- Closes the paint cup of a spray gun. Opened and shut with gloves at every filling.
- Datum: the cup's rim; the cup leans 24 degrees in use.
- Cup mouth: a 15 degree cone, 86.2 mm at the rim and 85.4 mm at 1.5 mm below.
- Cup outside: about 90 mm, with a two-start buttress thread, lead 12 mm, 91.9 mm over its crests, steep flank facing down about 5 mm below the rim.
- A drip channel surrounds it, 92 to 101.6 mm in diameter; its outer wall tops out 12.5 mm below the rim and its floor is at 18.5 mm.
- A separate hollow vent plug is pushed in at the centre: taper 1:8, 12.86 mm at the mouth, 6.5 mm long. Its arm sweeps 2 mm above that mouth to 29 mm radius.
- Splashes that reach the plug must drain back.
- Paint, thinner, 0.03 bar. 8,000 a year.

The lid is injection-moulded in HDPE, which thinner leaves largely alone and which is soft enough to seal on itself. A 15 degree plug cone, drawn 0.08 mm larger than the mouth, is pulled in by the thread. The underside stays 2 mm above the rim, so the cones can tighten before any face lands.

The inner thread stands only about 1 mm high, so the lid can be stripped off its core without an unscrewing mould. The skirt, about 2.4 mm thick, dips 2 mm into the drip channel and catches runs there. Twenty-four ribs give gloves a grip and still clear the channel's wall.

The top is a dome about 2 mm thick. The ring that joins it to the skirt, right above the plug cone, is 87.4 mm across outside, which makes its wall about 2.2 mm, like those beside it. At 92.6 mm, flush with the skirt's bore, it would be 4.8 mm thick, twice the walls beside it; it would sink and could pull the cone out of round. In its centre a well, 12.8 mm at the mouth and tapering 1:8, takes the vent plug. The well's floor is a funnel of about 36 degrees, so it still falls 12 degrees towards its 1.8 mm hole when the cup leans.

The part in FreeCAD (millimetres):

```python
"""Lid. Its origin is its underside, 2 mm above the cup's rim."""

from math import radians, sin, tan
import FreeCAD as App
import Part
from FreeCAD import Vector

SEAL_CONE, CONE_FIT = 2 * tan(radians(15)), 0.08  # the lid seals on a cone
LID_GAP = 2
CUP_TOP_D = 90
CUP_RIM = 153.5  # the lid's underside, measured like BEAD_AT from the cup's foot; the rim itself is LID_GAP lower
CUP_MOUTH = 85.4
LID_LEAD, LID_STARTS, BEAD_H, BEAD_PLAY, BEAD_AT = 12, 2, 0.8, 0.15, 146.5  # a buttress thread, shallow enough to strip off the lid's core
BEAD_CREST = 1.6
BEAD_FLANKS = (12, 35)
BEAD_R, LID_BORE = (CUP_TOP_D + BEAD_H) / 2 + BEAD_PLAY, CUP_TOP_D + 2 * BEAD_H + 3 * BEAD_PLAY
LID_D = 97
LID_SKIRT = -16.5
LID_RIBS = 24
VENT_SEAT = 15
VENT_TIP = -5
VENT_D, VENT_TAPER, VENT_GAP = 12.8, 1 / 8, 1  # the plug is pushed into a taper, and its head stays clear of the lid


def outline(corners):
    """The closed wire through the corners, each a point and, where it is rounded, a radius."""
    bends = []
    for i, (point, *radius) in enumerate(corners):
        if not radius:
            bends.append([point])
            continue
        back = (corners[i - 1][0] - point).normalize()
        ahead = (corners[(i + 1) % len(corners)][0] - point).normalize()
        angle = back.getAngle(ahead) / 2
        reach = radius[0] / tan(angle)
        middle = (back + ahead).normalize() * (radius[0] / sin(angle) - radius[0])
        bends.append([point + back * reach, point + middle, point + ahead * reach])
    edges = []
    for i, bend in enumerate(bends):
        edges.append(Part.LineSegment(bends[i - 1][-1], bend[0]).toShape())
        if len(bend) == 3:
            edges.append(Part.Arc(*bend).toShape())
    return Part.Wire(edges)


def half(*corners):
    """The half section of a round piece from (diameter, z) corners; a third number rounds the corner."""
    return Part.Face(outline([(Vector(d / 2, 0, z), *radius) for d, z, *radius in corners]))


def beads(way, z, turn):
    """The starts of the cup's thread (way 1) or the lid's (-1), each wound through turn degrees; z: the middle of the flank that bears."""
    rise, crest, root = LID_LEAD * turn / 360, BEAD_H / 2, -BEAD_H / 2 - 0.6
    steep, slope = (tan(radians(angle)) for angle in BEAD_FLANKS)
    top = crest * steep + BEAD_CREST
    corners = [(root, root * steep), (crest, crest * steep), (crest, top), (root, top + (crest - root) * slope)]
    helix = Part.makeHelix(LID_LEAD, rise, BEAD_R)
    profile = Part.makePolygon([Vector(BEAD_R + way * r, 0, way * up) for r, up in corners + corners[:1]])
    bead = Part.Wire(helix).makePipeShell([profile], True, True)
    bead.translate(Vector(0, 0, z - rise / 2))
    return [bead.rotated(Vector(0, 0, 0), Vector(0, 0, 1), 360 * k / LID_STARTS - turn / 2) for k in range(LID_STARTS)]


plug = -LID_GAP - 2.5
cone = [(CUP_MOUTH + CONE_FIT + (z + LID_GAP + 1.5) * SEAL_CONE, z) for z in (plug, 0)]
mouth, well = VENT_SEAT - VENT_GAP, VENT_D - 8 * VENT_TAPER
section = half(
    (LID_BORE + 0.4, LID_SKIRT), (LID_D + 0.4, LID_SKIRT), (LID_D - 0.4, 2, 1),
    (87.4, 2, 0.8), (87, 7.2, 2.5),  # the ring above the plug cone, as thin as the walls beside it, so that it doesn't sink
    (50, 12.3, 90), (16.4, 13, 0.8), (16.2, mouth),
    (VENT_D, mouth), (well, mouth - 8), (well - 0.1, 3), (2, -0.5), (1.8, VENT_TIP), (4, VENT_TIP), (4.4, -1.7),
    (15.4, 2), (15.8, 11, 0.8), (50, 10.3, 88), (CUP_MOUTH - 2.6, 5.6, 0.8),
    (CUP_MOUTH - 2.4, plug), *cone, (LID_BORE, 0),
)
lid = section.revolve(Vector(0, 0, 0), Vector(0, 0, 1), 360)
for bead in beads(-1, BEAD_AT - CUP_RIM - 0.02, 200):
    lid = lid.fuse(bead)

ends = []
for z, draft in ((LID_SKIRT, 0), (0, -LID_SKIRT * tan(radians(1)))):
    x, y = 3.6 / 2 - draft, 4 / 2 - draft
    ends.append(outline([
        (Vector(LID_D / 2 + i * x, j * y, z), 1.4 - draft)
        for i, j in ((-1, -1), (1, -1), (1, 1), (-1, 1))
    ]))
rib = Part.makeLoft(ends, True, True)
ribs = [rib.rotated(Vector(0, 0, 0), Vector(0, 0, 1), 360 * k / LID_RIBS) for k in range(LID_RIBS)]

result = lid.fuse(ribs).removeSplitter()
Part.show(result)
```
